- By hand, and with gloves on, this piece locks a drone's folding arm open and frees it again.
- Datum: the fold pivot, x outward along the arm.
- The hinge's fixed half ends in a slotted nose from x 52 to 72, tapering 1:10 on diameter: Ø49.6 at x 56, Ø48.0 at x 72. Squeezed, it must take up 0.2 mm of play on the arm's 40 mm tube.
- On the tube sits a collar with an M46 x 2 outside thread, from x 74.5 to 108.
- To fold, the piece must clear x 72 and stay on the collar.
- A hose tie on the tube begins at x 174.
- 200 N of rotor thrust at x 470 tries to spread the nose: 1.5 kN at x 64.
- Mud, rain and spray. 4,000 a year.

A cone and a thread that must share one axis make this a turned piece, with both cut in one chucking from 6061-T6. It is 39 mm long and 55 mm outside, knurled for gloves.

The skirt is 24 mm deep with the nose's own 1:10 taper. It covers the nose's last 16 mm when the cones meet, which leaves 8 mm of travel. One turn, 2 mm, closes the 0.2 mm of play. The other 6 mm is for wear and tolerance.

Behind the skirt, 15 mm of thread runs on the collar. From tight, ten turns move the sleeve 20 mm, which frees the nose with 2 mm to spare; 10 mm of thread is still engaged.

The skirt is thinnest at its mouth, 2.7 mm. Taking that wall on both sides over 16 mm gives 86 mm², so 1.5 kN makes 17 MPa of direct pull. The nose end narrows to 51 mm.

The part in build123d (millimetres):

```python
"""Lock sleeve. Runs on the collar's M46 x 2; its cone wedges the slotted root shut on the tube. Knurled outside.
z = 0 is the skirt's mouth, at x 56 from the pivot when the cones meet; z points outward along the arm."""

from build123d import *

CONE_X, CONE_D, CONE_TAPER = 56, 49.6, 0.1  # the root's nose and the sleeve's skirt, 1 in 10
SLEEVE_D, SLEEVE_LENGTH, SLEEVE_SKIRT = 55, 39, 24  # 8 of travel are left when the cones meet; 2 of them close the root on the tube
LOCK_D = 46


def turned(*profile):
    """The profile (radius, z) revolved about z."""
    with BuildPart() as p:
        with BuildSketch(Plane.XZ):
            Polygon(*profile, align=None)
        revolve(axis=Axis.Z)
    return p.part


def cone(x):
    return CONE_D - (x - CONE_X) * CONE_TAPER


SLEEVE_NOSE = (51, 6)

r, thread = SLEEVE_D / 2, LOCK_D / 2
with BuildPart() as p:
    add(turned((CONE_D / 2, 0), (r - 0.5, 0), (r, 0.5), (r, SLEEVE_LENGTH - SLEEVE_NOSE[1]), (SLEEVE_NOSE[0] / 2, SLEEVE_LENGTH), (thread, SLEEVE_LENGTH),
               (thread, SLEEVE_SKIRT), (cone(CONE_X + SLEEVE_SKIRT) / 2, SLEEVE_SKIRT)))

result = p.part
```
